- Job: at least 2.5 N of lift under water, high up in a flooded pool robot.
- Sits on the rib tops of a sealed box lid; take these as z = 0.
- Two posts rise from the lid at x ±21 mm, y = 0. They are about 8 mm across, end at z = 18, and take a 3.5 mm screw with a 15 mm washer from above.
- Free room: x ±52, y −50 to +45, z up to 55 mm. Cables pass above.
- Chlorinated or salt water to 3 m depth, for hours at a time.
- 100,000 a year.

Lift comes from volume, so this is a plain block of closed-cell foam, 92 × 72 × 52 mm, expanded to shape in a shut mould. After taper and screw wells about 0.31 litres remain. At some 60 g/l that lifts 0.31 × 0.94 × 9.81 = 2.9 N.

Two holes of 9.6 mm at the base drop over the posts. Above them, wells 19 mm wide at the top run down to z = 18, level with the post tops. Each washer then bears on the post and overlaps the foam: the screw can be driven tight without crushing the block, and the lift is taken by the washer's rim. The wells narrow to 17 mm, which still passes the 15 mm washer.

The sides lean by 3% to leave the mould, upright corners have an 8 mm radius and the top edges 3 mm.

The part in CadQuery (millimetres):

```python
"""Centre float."""

import cadquery as cq

CENTRE_FLOAT = (92, 72, 52)
CENTRE_POSTS = (21, -21)
FLOAT_POST = 18


def rectangle(length, width, radius, by=0):
    """A rounded rectangle with each side moved inward."""
    return cq.Sketch().rect(length - 2 * by, width - 2 * by).vertices().fillet(radius - by)


size = CENTRE_FLOAT
posts = CENTRE_POSTS

bottom = rectangle(size[0], size[1], 8)
top = rectangle(size[0], size[1], 8, by=size[2] * 0.03)

part = (
    cq.Workplane("XY")
    .placeSketch(bottom, top.moved(cq.Location(cq.Vector(0, 0, size[2]))))
    .loft(ruled=True)
    .faces(">Z")
    .edges()
    .fillet(3)
)

# stepped bore: both lengths narrow toward the seat at FLOAT_POST
bore = (
    cq.Workplane("XZ")
    .polyline(
        [
            (0, 0),
            (9.6 / 2, 0),
            (9.6 / 2 - FLOAT_POST * 0.018, FLOAT_POST),
            (19 / 2 - (size[2] - FLOAT_POST) * 0.03, FLOAT_POST),
            (19 / 2, size[2]),
            (0, size[2]),
        ]
    )
    .close()
    .revolve(360, (0, 0, 0), (0, 1, 0))
)

for x in posts:
    part = part.cut(bore.translate((x, 0, 0)))

result = part
```
